Frame of a dancing toy's drive.
- Datum: midway between the hips; x sideways, z up, y back. Sizes in mm.
- Motor: 20.1 across, 15.1 over its flats, axis (x 0, z 34.5), front face at y −8.3 with a bearing boss 6.1 across and 1.6 long, pushed in from behind.
- Crank hub: 9 across, at (0, 15).
- Gears in front, y −17.2 to −5, on 2 mm steel pins at (9.7, 31.8), (10.7, 21.7) and (10.7, 11.1). A cover closes them at y −17.5.
- Hip pins: 3 mm, knurled at the tip, at (±6, 0), up to 270 N across each. The legs swing behind, from y 0.8; a plate behind them, from y 9.1, is fixed at (0, −7).
- Shoulder shafts: 6 mm journals along x at z 39, y 0, from x ±12.2 outward.
- Two arm links slide upright at x ±16.2, guided at z 18 and 28, y 10 to 12.
- Main board: screwed on from behind at (±16.2, 18), its front face at y 17.4.
- Torso bosses, 5.5 across, at (±24.8, 13.6) and (0, −18.5).
- Torso ribs, 1.6 thick, steady the top at x ±12.6, from z 45 up; they end at y −3.6 in front and y 0.1 behind.
- Greased, indoor; 100,000 a year.

One moulding carries the motor, gear, hip and shoulder axes, so the gear centres come from the tool and not from assembly. It is ABS, injection moulded, with its bores drawn fore and aft. Only the shoulder journals lie crosswise; two slides form their 6.2 mm eyes, closed at the inner end.

The base is a 1.5 mm plate. In front of it a walled chamber, 14 mm deep, holds the gears; behind it open the motor's pocket and the linkage's posts. The pocket is 20.3 × 15.2 mm, so the flats keep the motor from turning.

The crank's hub runs in a 9.2 mm bore, 3.5 mm long. Gear pins press into 1.98 mm holes and stop on their floors. Each hip pin gets a socket 5.4 mm deep, and 2 mm ribs tie it to the chamber and the lowest screw, since 270 N would otherwise bend the thin plate.

Sockets 5.7 mm across and 2 mm deep fit over the torso's bosses. Two studs a side guide each link.

CAD program (build123d, mm):

```python
"""Gear case."""

import math
from build123d import *

WALL = 2
DRAFT, PIN_DRAFT = 0.8, 0.6
SCREW = 2.6
BOSS = 5.5
SMALL_PILOT = 1.7
SMALL_BOSS = 4.6
WAIST_SCREW, CROTCH_SCREW = (24.8, 13.6), (0, -18.5)
MAIN_BOARD_Y = 17.4
MODULE = 0.5
MESH_PLAY = 0.1
PINION_TEETH, FIRST_TEETH, THIRD_TEETH, OUTPUT_TEETH = 10, 30, 32, 35
FACE, PINION_FACE, LAYER, FIRST_LAYER = 2.5, 3.1, 2.9, -17.2
GEAR_PIN = 2
CRANK_Z, MOTOR_Z, MOTOR_Y = 15, 34.5, -8.3
THIRD_BEARING, SECOND_BEARING = -20, 90  # direction of each gear's pin from the one that it drives
MOTOR_D = 20.1
MOTOR_FLATS = 15.1
CASE_Y, CASE_T, COVER_Y = -2, 1.5, -17.5
CASE_PLATE = [(3.8, -22.3, 3.5), (5, -11, 3), (19, -3, 3), (21, 9, 2), (28.4, 10, 3), (28.4, 17.2, 3), (21, 18.2, 2), (21, 30, 2), (17.8, 35, 2), (17.8, 43.8, 2)]
CASE_HORN = (13, 46, 8, 7.4)
CHAMBER = [(-9.9, 7.4, 9.7), (20, -1.5, 9), (19.6, 38.5, 8.5), (4.5, 42.4, 6), (-4.6, 38.8, 4), (-9.9, 21, 9.7)]
COVER_SCREWS = [(-10.8, 27.2), (-10.1, 7.5), (18.7, 2)]
SOCKET_D = 8.2
SOCKET_L = 2
OUTPUT_Y = -8
OUTPUT_FACE = 2.3
CLUTCH_D = 9
PLAY = 0.2  # in running fits
LEG_Y = 4.8
LEG_T = 8
LEG_FRONT, LEG_BACK = LEG_Y - LEG_T / 2, LEG_Y + LEG_T / 2
HIP_HUB = 6.6
CRANK_FACE = LEG_FRONT - PLAY
HIP_X = 6
PIN_D = 3
PIN_L = 16
PIN_GRIP = PIN_D - 0.04
HIP_PLATE_Y, HIP_PLATE_T, PLATE_T = LEG_BACK + 0.3, 3, 2
LINK_BACK = HIP_PLATE_Y + HIP_PLATE_T
LINK_Y = LINK_BACK - PLATE_T
ROCKER_Z = -7
LINK_X = 16.2
LINK_POSTS = (18, 28)
SHOULDER_Z = 39
HUB_END = 12.2
HUB_JOURNAL = 6
JAW_Y = 5


def whole(half):
    """A symmetric outline, or set of corners, from its +x side."""
    return [*half, *((-p[0], *p[1:]) for p in reversed(half) if p[0])]


def pair(outline):
    """An outline and its mirror image."""
    return [outline, [(-p[0], *p[1:]) for p in outline]]


def rectangle(u, v, width, height, radius=0):
    return [(u + i * width / 2, v + j * height / 2, radius) for i, j in ((1, -1), (1, 1), (-1, 1), (-1, -1))]


def polar(radius, angle, about=(0, 0)):
    return about[0] + radius * math.cos(math.radians(angle)), about[1] + radius * math.sin(math.radians(angle))


def bearing(a, b):
    return math.degrees(math.atan2(b[1] - a[1], b[0] - a[0]))


def oblong(a, b, width):
    """A round-ended bar or slot whose ends are centred on a and b."""
    way = bearing(a, b)
    return [(*polar(width / math.sqrt(2), way + turn, end), width / 2 - 0.02) for end, turn in ((b, -45), (b, 45), (a, 135), (a, 225))]


def profile(outline, inset=0):
    """The face inside an outline, with every side moved inward by inset."""
    corners = [Vector(p[0], p[1]) for p in outline]
    sense = math.copysign(1, sum(a.cross(b).Z for a, b in zip(corners, corners[1:] + corners[:1])))
    turns = []
    for k, corner in enumerate(corners):
        come, go = (corner - corners[k - 1]).normalized(), (corners[(k + 1) % len(corners)] - corner).normalized()
        corner += Vector(0, 0, sense).cross(come + go) * (inset / (1 + come.dot(go)))
        radius = outline[k][2] if len(outline[k]) > 2 else 0
        radius = radius and max(radius - inset * sense * math.copysign(1, come.cross(go).Z), 0.1)
        reach = radius * math.tan(math.radians(come.get_angle(go)) / 2)
        turns.append((corner - come * reach, come, corner + go * reach, radius))
    edges = []
    for k, (start, come, end, radius) in enumerate(turns):
        edges.append(Edge.make_line(turns[k - 1][2], start))
        if radius:
            edges.append(Edge.make_tangent_arc(start, come, end))
    return Face(Wire(edges))


def across(y):
    """The sketch plane at y: its x is X, its y is Z, and it faces the front."""
    return Plane.XZ.offset(-y)


def tapered(outline, planes, length, draft, inset, mode):
    lean = abs(length) * math.tan(math.radians(draft))
    return loft([plane * profile(outline, inset + k * lean) for k, plane in enumerate(planes)], ruled=True, mode=mode)


def pad(outline, y0, y1, draft=DRAFT, inset=0, mode=Mode.ADD):
    """An (x, z) outline drawn along Y; it narrows toward y1."""
    return tapered(outline, (across(y0), across(y1)), y1 - y0, draft, inset, mode)


def rod(start, end, d, draft=0.0, mode=Mode.ADD):
    """A round post or hole, d across at start; it narrows toward end."""
    way = Vector(end) - Vector(start)
    plane, lean = Plane(start, z_dir=way), way.length * math.tan(math.radians(draft))
    add(Solid.make_cone(d / 2, d / 2 - lean, way.length, plane) if draft else Solid.make_cylinder(d / 2, way.length, plane), mode=mode)


def post(at, y0, y1, d, draft=0.0, mode=Mode.ADD):
    """A post along Y at (x, z)."""
    rod((at[0], y0, at[1]), (at[0], y1, at[1]), d, draft, mode)


def bore(at, y0, y1, d, draft=0.0):
    post(at, y0, y1, d, draft, Mode.SUBTRACT)


def pilot(at, mouth, floor, d, draft=0.0):
    """A hole along Y with a lead-in."""
    bore(at, mouth, floor, d, draft)
    bore(at, mouth, mouth + math.copysign(0.4, floor - mouth), d + 0.6, 45)


def peg(start, end, d, draft=0.0):
    """A round peg with a lead-in at its end."""
    neck = Vector(end) - (Vector(end) - Vector(start)).normalized() * 0.4
    rod(start, neck, d, draft)
    rod(neck, end, d - 2 * (neck - Vector(start)).length * math.tan(math.radians(draft)), 40)


def screw_hole(at, mouth, floor, d):
    """A cored hole for a tapping screw, d across where the screw grips."""
    pilot(at, mouth, floor, d + 0.06, PIN_DRAFT)


def press_hole(at, mouth, floor, d, grip):
    """A cored hole for a pin d across: it leads the pin in, and its short end, without draft, is grip across."""
    step = mouth + math.copysign(max(abs(floor - mouth) - 2.9, 0.5), floor - mouth)
    pilot(at, mouth, step, d + 2 * abs(step - mouth) * math.tan(math.radians(PIN_DRAFT)), PIN_DRAFT)
    bore(at, step, floor, grip)


def turned(points, plane=Plane.XY, mode=Mode.ADD):
    """An outline of (distance along the plane's x axis, radius), revolved about that axis."""
    revolve(plane * profile(points), Axis(plane.origin, plane.x_dir), mode=mode)


def torso_wells():
    return [*whole([WAIST_SCREW]), CROTCH_SCREW]


def centres(teeth):
    return MODULE * (PINION_TEETH + teeth) / 2 + MESH_PLAY


CRANK_AT, MOTOR_AT = (0, CRANK_Z), (0, MOTOR_Z)
THIRD_AT = polar(centres(OUTPUT_TEETH), THIRD_BEARING, CRANK_AT)
SECOND_AT = polar(centres(THIRD_TEETH), SECOND_BEARING, THIRD_AT)
FIRST_AT = polar(centres(FIRST_TEETH), bearing(SECOND_AT, MOTOR_AT) - math.degrees(math.acos(math.dist(SECOND_AT, MOTOR_AT) / 2 / centres(FIRST_TEETH))), SECOND_AT)
GEARS = [(at, FIRST_LAYER + k * LAYER) for k, at in enumerate((FIRST_AT, SECOND_AT, THIRD_AT))]  # axis, and front face of the wheel
GEAR_PINS = (10, 18, 18)  # ISO 2338, lengths; they are pressed into the case to the floor of their holes
GEAR_PIN_Y = COVER_Y - 1.5
HIP_PIN_Y, HIP_RIB_Y = LINK_BACK - 0.85, -8.4
LINK_STUD = 4.4
ROCKER_POST = 5.3


def motor_outline():
    return rectangle(0, MOTOR_Z, MOTOR_D + 0.2, MOTOR_FLATS + 0.1, 4.4)


def shoulder_eye(side, end=22):
    """The bore in which a shoulder hub's inner end runs, with its lead-in."""
    mouth, radius = CASE_PLATE[-1][0], (HUB_JOURNAL + PLAY) / 2
    with BuildPart() as eye:
        turned([(HUB_END - 0.4, 0), (HUB_END - 0.4, radius), (mouth - 0.3, radius), (mouth, radius + 0.3), (end, radius + 0.3), (end, 0)],
               Plane((0, 0, SHOULDER_Z), x_dir=(side, 0, 0), z_dir=(0, 1, 0)))
    return eye.part


front, floor = CASE_Y - CASE_T, FIRST_LAYER + LAYER + FACE + 0.5
bearing_y, eye_x = OUTPUT_Y + OUTPUT_FACE + PLAY, CASE_PLATE[-1][0]
with BuildPart() as case:
    pad(whole(CASE_PLATE), CASE_Y, front, 0)
    pad(CHAMBER, front, COVER_Y, 0.6, -1.6)
    pad(CHAMBER, COVER_Y, front, 0.6, -0.1, Mode.SUBTRACT)
    for at in COVER_SCREWS:
        post(at, front, COVER_Y, SMALL_BOSS + 0.3, 0.6)
        screw_hole(at, COVER_Y, front - 0.5, SMALL_PILOT)
    pad(motor_outline(), front, floor, 0.6, -1.4)  # motor pocket
    pad(motor_outline(), CASE_Y, CRANK_FACE - 0.1, 0.6, -1.4)
    for outline in pair(rectangle(eye_x - 5, SHOULDER_Z, 10, 2 * (CASE_PLATE[-1][1] - SHOULDER_Z), 2)):  # the shoulder hubs' eyes
        pad(outline, CASE_Y, JAW_Y - 0.3, 0.6)
        pad(outline, front, -JAW_Y, 0.6)
    for outline in pair(rectangle(*CASE_HORN, 1.5)):
        pad(outline, front, 0)
    post(FIRST_AT, front, floor, 4.6, 0.6)
    pad(motor_outline(), MOTOR_Y, JAW_Y, -0.5, mode=Mode.SUBTRACT)
    bore(MOTOR_AT, MOTOR_Y, floor, 6.2)
    for (at, face), length in zip(GEARS, GEAR_PINS):
        shoulder = face + FACE + PINION_FACE + PLAY
        if shoulder > floor + 1:
            post(at, front, shoulder, 4.2, 0.6)
            post(at, CASE_Y, GEAR_PIN_Y + length + 1.2, 4.6, 0.6)
        press_hole(at, shoulder if shoulder > floor + 1 else floor, GEAR_PIN_Y + length, GEAR_PIN, GEAR_PIN - 0.02)
    post(CRANK_AT, front, bearing_y, CLUTCH_D + 3.8, DRAFT)
    pilot(CRANK_AT, CASE_Y, bearing_y, CLUTCH_D + PLAY)
    for side in (1, -1):
        add(shoulder_eye(side), mode=Mode.SUBTRACT)
        hip = (side * HIP_X, 0)
        post(hip, front, HIP_RIB_Y, HIP_HUB, DRAFT)
        for end in ((side * HIP_X, 2.8 - side * 1.6), (side * 2.8, CROTCH_SCREW[1] + 3.2)):  # ribs tie it to the chamber and to the lowest screw
            pad(oblong(hip, end, WALL), front, HIP_RIB_Y)
        post(hip, CASE_Y, LEG_FRONT - PLAY, HIP_HUB, DRAFT)
        press_hole(hip, LEG_FRONT - PLAY, HIP_PIN_Y - PIN_L - 0.1, PIN_D, PIN_GRIP)  # grips the knurl
        for z, end, depth in zip(LINK_POSTS, (MAIN_BOARD_Y, LINK_BACK + PLAY), (7, 10.2)):  # the arm link slides on two studs; the lower one also carries the board
            at = (side * LINK_X, z)
            post(at, LINK_Y - 0.1, CASE_Y, LINK_STUD + 1.4, -0.5)
            post(at, LINK_Y - 0.1, end, LINK_STUD + 0.04, 0.5)
            screw_hole(at, end, end - depth, SMALL_PILOT)
            bore(at, front, end - depth - 1.5, 2.8, PIN_DRAFT)  # coring
    peg((0, CASE_Y, ROCKER_Z), (0, LINK_Y, ROCKER_Z), ROCKER_POST + 0.2, 0.5)
    for outline in (rectangle(0, ROCKER_Z - 3.6, 2.2, 4), rectangle(0, ROCKER_Z - 5.2, 9, 2.2)):  # these brace it, and bear the hip plate
        pad(outline, CASE_Y, HIP_PLATE_Y, 0.5)
    screw_hole((0, ROCKER_Z), LINK_Y, CASE_Y + 0.5, SMALL_PILOT)
    for at in torso_wells():
        post(at, CASE_Y, front, SOCKET_D)
        post(at, front, front - SOCKET_L, SOCKET_D, DRAFT)
        pilot(at, front - SOCKET_L, front, BOSS + PLAY)
        pilot(at, CASE_Y, front, SCREW + 0.3)

result = case.part
```
